Two folding blades swing on this part, which sits on a drone motor turning at up to 5,700 rpm; 800 are needed a year. The motor offers a flat face with a pilot 11.96 mm across and 3 mm high, and four M3 threads on a 19 mm circle. Each blade weighs 36 g with its centre of mass about 140 mm from the axis, and has a root 24 mm wide and 7.5 mm thick with an 8.2 mm bore, 35 mm out, between two 0.5 mm friction washers; a 3 mm plate with 8 mm holes closes the top, pressed down by an M4 screw and washer at each blade. Blades must fold at least 90° either way.

At 5,700 rpm a blade pulls with 0.036 × 0.14 × 597² = 1.8 kN. That load decides the posts. Held at the foot only, a 7.9 mm post with an M4 thread inside would see about 170 MPa in bending, too much for aluminium that also vibrates. I run the posts up into the top plate, so both ends carry once a post has leaned through its 0.05 mm of play. Taken as freely supported, it sees 1,800 × 8.5/4 = 3.8 N·m, about 85 MPa.

Hub and posts are milled in one piece from 6061-T6, which leaves no joint to work loose. The posts are 14.6 mm high and end 0.4 mm below the plate's top, so the M4 screws press on the plate and set the blades' friction.

The 26 mm centre boss is 12 mm high, the root plus both washers and the 3.5 mm base. It lets the blades swing about 134° either way. A 12 mm bore centres the hub on the motor.

The model, in build123d:

```python
"""Propeller hub."""

from math import cos, radians, sin
from build123d import *

CLEAR = {3: 3.4, 4: 4.5, 5: 5.5}
PILOT_D = 12
BLADE_PIVOT = 35
ROOT_W = 24
ROOT_T = 7.5
HUB_T, HUB_D, POST_D, WASHER, HUB_PLATE_T, HUB_SCREW_R = 3.5, 26, 8, (20, 0.5), 3, 9.5
HUB_H = HUB_T + ROOT_T + 2 * WASHER[1]
HUB_SCREWS = [(HUB_SCREW_R * cos(radians(a)), HUB_SCREW_R * sin(radians(a))) for a in (45, 135, 225, 315)]
UP = (Align.CENTER, Align.CENTER, Align.MIN)


def hub_bar():
    with BuildSketch() as bar:
        SlotCenterToCenter(2 * BLADE_PIVOT, ROOT_W - 2)
        Circle(HUB_D / 2)
        fillet(bar.vertices().filter_by(lambda v: abs(v.X) < HUB_D / 2 and abs(v.Y) > 1), 8)
    return bar.sketch


POST_R, POST_H = POST_D / 2 - 0.05, HUB_H + HUB_PLATE_T - 0.4

with BuildPart() as hub:
    extrude(hub_bar(), HUB_T)
    Cylinder(HUB_D / 2, HUB_H, align=UP)
    with Locations((BLADE_PIVOT, 0), (-BLADE_PIVOT, 0)):
        Cylinder(POST_R, POST_H, align=UP)
        Hole(2)
    Hole(PILOT_D / 2)
    with Locations(*HUB_SCREWS):
        Hole(CLEAR[3] / 2)

result = hub.part
```
